We need the housing that holds a bevel pinion's shaft in the axle of a camera dolly. Measure along the shaft from the crown wheel's axis.

- The gear case's face is at 45 mm, with a 30 mm bore and four M3 threads on a 41 mm circle. A shim of 0.3 to 0.8 mm goes between it and your part.
- A plate on that face leaves room of 51 mm diameter up to 50 mm, then 32 mm diameter up to 55 mm.
- A second wall stands from 89 to 96 mm, with a 30 mm bore.
- The shaft runs in two 12 x 24 x 6 ball bearings, at 46 to 52 and 90 to 96 mm. A 15 x 21 x 3 lip seal sits at 52.5 to 55.5 mm.

The teeth push across the shaft with 430 N at 29 mm, and a belt pulls 180 N at 107 mm. Gear oil must stay in the case. Yearly need: 100.

Both bearings must share one axis, so one turned sleeve in 6061-T6 carries both seats. Their middles are 44 mm apart. The teeth act 20 mm outside the near one, which therefore takes 430 x 64 / 44 = 625 N from them, and up to 60 N more from the belt.

Each seat is bored to 23.99 mm, a light press, and ends at a shoulder. Between them are the 21 mm seal seat and a 19 mm bore. An O-ring groove in the 29.97 mm pilot closes the outside against oil.

The 50 mm flange is 4 mm thick and sits on the shim. Even on the thickest shim it ends at 49.8 mm, inside its 50 mm of room. Its four M3 screws are countersunk, so no heads stand out. The 31.7 mm body passes the 32 mm bore. It steps down to 29.97 mm at 88.5 mm, half a millimetre before the second wall, so the shim can move the carrier without the step touching. That wall supports the far end.

CAD program (build123d, mm):

```python
"""Pinion carrier. Two 6901 bearings with a lip seal between them; its flange is screwed to the gear case over a shim"""

import math
from build123d import *

AXLE_X = 345  # half the wheelbase
FIT = 0.03  # comes off a spigot or pin that slips into its bore
BEARING_PRESS = 0.01  # comes off the seat of a ball bearing, which a shoulder locates
SHIM = 0.5  # chosen from 0.3 to 0.8 when the gears are set
RING_GROOVE = (2, 1.2)
CORE_X = 226
FACE_X = CORE_X - AXLE_X  # coupling face
CASE_X = (-45, 49)
BELT_CASE_T = 30
BELT_FLOOR = 7
MOTOR_X = FACE_X + BELT_CASE_T
PULLEY_X = MOTOR_X - BELT_FLOOR  # where the pulleys' hubs begin
PINION_BEARING_X = (-46, PULLEY_X + 6)
CARRIER_NOSE, CARRIER_PILOT, CARRIER_D, CARRIER_FLANGE, CARRIER_PCD = -40, 30, 32, (50, 4), 41
CARRIER_RING_X, PINION_SEAL, PINION_SEAL_X = -42.5, (15, 21, 3), -52.5
CLEAR = {3: 3.4, 4: 4.5, 5: 5.5, 6: 6.6, 8: 9}
SUNK_HEAD = 2.24  # ISO 10642, times the thread
BEARINGS = {6901: (12, 24, 6), 6902: (15, 28, 7), 6805: (25, 37, 7)}
X, Y, Z = Vector(1, 0, 0), Vector(0, 1, 0), Vector(0, 0, 1)


def at(point, way=Z, across=None):
    """A place at point whose Z runs along way, and whose X along across."""
    return Location(Plane(point, x_dir=across or (Y if abs(way.X) > 0.9 else X), z_dir=way))


def circle_of(diameter, count=4, start=45):
    return [(diameter / 2 * math.cos(a), diameter / 2 * math.sin(a)) for a in (math.radians(start + 360 * k / count) for k in range(count))]


def outline(plane, corners):
    """A sketch through corners (a, b), or (a, b, radius) where one is rounded."""
    corners = [c for k, c in enumerate(corners) if math.dist(c[:2], corners[k - 1][:2]) > 1e-6]
    points, runs = [Vector(*c[:2]) for c in corners], []
    for k, corner in enumerate(corners):
        here, radius = points[k], corner[2] if len(corner) > 2 else 0
        back, on = (points[k - 1] - here).normalized(), (points[(k + 1) % len(points)] - here).normalized()
        half = math.radians(back.get_angle(on)) / 2
        reach = radius / math.tan(half)
        runs.append((here + back * reach, here + (back + on).normalized() * (radius / math.sin(half) - radius), here + on * reach) if radius else (here,))
    with BuildSketch(plane) as sketch:
        with BuildLine():
            for before, run in zip(runs[-1:] + runs, runs):
                if (run[0] - before[-1]).length > 1e-6:
                    Line(before[-1], run[0])
                if len(run) == 3:
                    ThreePointArc(*run)
        make_face()
    return sketch.sketch


def spin(profile, mode=Mode.ADD):
    """Revolves corners (radius, z) about Z."""
    revolve(outline(Plane.XZ, profile), Axis.Z, mode=mode)


def stepped(*steps):
    """The flank of a turned piece from steps (diameter, start, end, chamfer at start, chamfer at end)."""
    flank = []
    for diameter, start, end, *breaks in steps:
        first, last = (*breaks, 0, 0)[:2]
        r, way = diameter / 2, math.copysign(1, end - start)
        flank += [(r - first, start), (r, start + way * abs(first))] if first else [(r, start)]
        flank += [(r, end - way * abs(last)), (r - last, end)] if last else [(r, end)]
    return flank


def ring_seat(diameter, start, end, middle, lead=0):
    """The steps of a spigot or journal with an O-ring groove at middle."""
    width, depth = RING_GROOVE
    return [(diameter, start, middle - width / 2, lead), (round(diameter, 1) - 2 * depth, middle - width / 2, middle + width / 2), (diameter, middle + width / 2, end)]


def sleeve(outside, inside):
    """A hollow turned piece; a negative chamfer opens a bore's mouth."""
    spin(stepped(*outside) + stepped(*inside)[::-1])


def sink(flank, points, out):
    """Cuts a hole of flank (radius, depth) at each point of a face that looks along out."""
    with BuildPart(mode=Mode.PRIVATE) as cutter, Locations(Location()):
        spin([(0, 0), *[(r, -depth) for r, depth in flank], *([(0, -flank[-1][1])] if flank[-1][0] else [])])
    add([at(point, out) * cutter.part for point in points], mode=Mode.SUBTRACT)


def countersunk(m, points, out, depth):
    head = SUNK_HEAD * m / 2
    sink([(head, 0), (CLEAR[m] / 2, head - CLEAR[m] / 2), (CLEAR[m] / 2, depth)], points, out)


def lifted(points, z):
    return [(x, y, z) for x, y in points]


CARRIER_SCREWS = circle_of(CARRIER_PCD)

_, seat, width = BEARINGS[6901]
flange, step, end, shoulder = SHIM - CASE_X[0], -MOTOR_X - SHIM, -PULLEY_X, width - PINION_BEARING_X[0]
back, seal_end = flange + CARRIER_FLANGE[1], PINION_SEAL[2] - PINION_SEAL_X
with BuildPart() as part:
    sleeve([*ring_seat(CARRIER_PILOT - FIT, -CARRIER_NOSE, flange, -CARRIER_RING_X, 0.5), (CARRIER_FLANGE[0], flange, back), (CARRIER_D - 0.3, back, step), (CARRIER_PILOT - FIT, step, end, 0, 0.5)],
           [(seat - BEARING_PRESS, -CARRIER_NOSE, shoulder, -0.5), (PINION_SEAL[1], shoulder, seal_end, -0.3), (19, seal_end, end - width), (seat - BEARING_PRESS, end - width, end, 0, -0.5)])
    countersunk(3, lifted(CARRIER_SCREWS, back), Z, CARRIER_FLANGE[1])

result = part.part
```
